This part holds a four-key light switch on its wall box. Datum: wall face z = 0, box centre, y up, mm.

- Box: two 6-32 screws, 83.3 apart along y.
- Rear housing, against z = 0: 2.2 mm screws at (±20.1, ±36.8).
- Tray to clamp on the housing: 43.8 x 66.8, up to z = 3.2; on it a plate, 29.8 x 66.6, up to 5.8.
- Four keys, 32.3 x 15.5, pitch 15.8. Their end lips, 13.8 high and 35.5 over both, stop outward at z = 5.9 and need guiding.
- Cover: skirt 110.6 x 66.6 inside; slots in both ends at x = ±18, 7 wide, z 1.7 to 3.1. It rests at z = 4.4, its underside is at 7.2 by the keys, and it goes on with 50 N at most.
- Mains parts and a Wi-Fi antenna lie behind: insulate, resist fire, pass radio.
- 50,000 a year.

Radio and shock protection rule out metal, so I mould it in flame-retardant polycarbonate, with a flat back as parting face.

A collar 1.2 mm thick starts at z = 5.9. Its 33.3 mm opening overlaps each lip by 1.1 mm. Guides 1.7 mm wide between the lips leave 0.15 mm a side. The recess for the tray is 44.2 x 67.2 at its mouth and drafted, which leaves 0.14 to 0.2 mm all round.

The cover needs a latch that gives. Each of four barbs sits on a bridge of the rim, 21 mm long and 1.2 thick, between a rib and the corner. It springs 0.6 mm at 12 x 1.2 x 0.6 / 21² = 2 % strain. With 30 degree ramps and friction of 0.3, the four take about 40 N. Windows under the bridges free them and let the mould's core form the barbs without slides.

The box screws get 7 x 4 mm slots, long across, so the switch can be set upright.

CAD program (CadQuery, mm):

```python
"""Yoke."""

import math
import cadquery as cq

DRAFT = 1
PLAY = 0.2  # between mouldings
UP = (True, True, False)
SKIRT_W, SKIRT_H, SKIRT_R = 66.6, 110.6, 4.3  # inside
OPENING_W = 33.3  # as in a decorator plate
SNAP_X = 18
SLOT_Z = 1.7
KEYS, KEY_PITCH, KEY_GAP = 4, 15.8, 0.3
BEZEL_GAP = 0.5  # round the keys
OPENING_H = KEYS * KEY_PITCH - KEY_GAP + 2 * BEZEL_GAP
LIP_Z = 5.9
SCREW_X = 20.1
SCREW_Y = 36.8
SCREW_HOLE = 2.6
YOKE_W, YOKE_H, YOKE_T = SKIRT_W - 2 * PLAY, SKIRT_H - 2 * PLAY, 2
YOKE_RIM, YOKE_RIM_W, RIM_CHAMFER = 4.4, 1.2, 0.7
BRIDGE_L, BARB_W, BARB, BARB_RAMP, CATCH = 21, 5.5, 0.6, 30, SLOT_Z + 0.1
ROOM_W, ROOM_H, ROOM_R, ROOM_Z = 44.2, 67.2, 3.9, 3.2  # takes the tray
KEY_ROOM_W, COLLAR_T, GUIDE_W = 36.2, 1.2, 1.7  # the collar round the keys is their outward stop
BOX_SCREWS, BOX_SLOT = 83.3, (7, 4)  # NEMA WD 6 single-gang box, 6-32 UNC truss-head screws
YOKE_RIB_X = 6.8


def corners(x, y):
    return [(i * x, j * y) for i in (-1, 1) for j in (-1, 1)]


def block(w, h, r, z0, z1, draft=DRAFT, edge=0):
    """A block with corners of radius r that narrows from z0 to z1, where its edge may be rounded."""
    profile = cq.Sketch().rect(w, h).vertices().fillet(r)
    part = cq.Workplane("XY", origin=(0, 0, z0)).placeSketch(profile).extrude(z1 - z0, taper=draft)
    if edge:
        part = part.faces(">Z").edges().fillet(edge)
    return part


def yoke_room():
    return block(ROOM_W, ROOM_H, ROOM_R, 0, ROOM_Z).union(block(KEY_ROOM_W, ROOM_H, 1.2, 0, LIP_Z))


def bridge_windows():
    """Under and behind the rim at each barb, so that it springs there."""
    return (
        cq.Workplane("XY")
        .pushPoints(corners(SNAP_X, YOKE_H / 2))
        .box(BRIDGE_L, 2 * YOKE_RIM_W, CATCH, centered=UP)
        .pushPoints(corners(SNAP_X, YOKE_H / 2 - 1.5 * YOKE_RIM_W))
        .box(BRIDGE_L, YOKE_RIM_W, YOKE_T, centered=UP)
    )


wall = 2 * YOKE_RIM_W
ribs = (
    cq.Workplane("XY")
    .pushPoints([(-YOKE_RIB_X, 0), (YOKE_RIB_X, 0)])
    .box(YOKE_RIM_W, YOKE_H - wall, YOKE_RIM, centered=UP)
)
yoke = (
    block(YOKE_W, YOKE_H, SKIRT_R - PLAY, 0, YOKE_RIM)
    .faces(">Z")
    .edges()
    .chamfer(RIM_CHAMFER)
    .cut(block(YOKE_W - wall, YOKE_H - wall, SKIRT_R - PLAY - YOKE_RIM_W, YOKE_T, YOKE_RIM, draft=0))
    .union(ribs)
    .union(block(ROOM_W + wall, ROOM_H + wall, ROOM_R + YOKE_RIM_W, 0, YOKE_RIM))
    .union(block(KEY_ROOM_W + wall, ROOM_H + wall, wall, 0, LIP_Z + COLLAR_T, edge=0.6))
    .cut(yoke_room())
    .cut(block(OPENING_W, OPENING_H, 1, LIP_Z, LIP_Z + COLLAR_T, draft=0))
)

# guides between the keys' lips
guide_profiles = (
    cq.Sketch()
    .rarray((OPENING_W + KEY_ROOM_W) / 2 + 0.2, KEY_PITCH, 2, KEYS + 1)
    .rect((KEY_ROOM_W - OPENING_W) / 2 + 0.2, GUIDE_W)
    .reset()
    .vertices()
    .fillet(0.2)
)
guides = (
    cq.Workplane(cq.Plane(origin=(0, 0, LIP_Z), xDir=(1, 0, 0), normal=(0, 0, -1)))
    .placeSketch(guide_profiles)
    .extrude(LIP_Z - ROOM_Z - PLAY, taper=DRAFT)
)
yoke = yoke.union(guides)

rim, tip = YOKE_H / 2 - 0.1, SKIRT_H / 2 + BARB
for x in (-SNAP_X, SNAP_X):  # barbs: ramped to go on, square to stay on
    barb = (
        cq.Workplane("YZ", origin=(x, 0, 0))
        .polyline(
            [
                (rim, CATCH),
                (tip, CATCH),
                (tip, CATCH + 0.2),
                (rim, CATCH + 0.2 + (tip - rim) / math.tan(math.radians(BARB_RAMP))),
            ]
        )
        .close()
        .extrude(BARB_W / 2, both=True)
    )
    yoke = yoke.union(barb).union(barb.mirror("XZ"))
yoke = yoke.cut(bridge_windows())

screw_holes = (
    cq.Workplane("XY")
    .pushPoints([(0, BOX_SCREWS / 2), (0, -BOX_SCREWS / 2)])
    .slot2D(*BOX_SLOT)
    .pushPoints(corners(SCREW_X, SCREW_Y))
    .circle(SCREW_HOLE / 2)
    .extrude(YOKE_T)
)
result = yoke.cut(screw_holes)
```
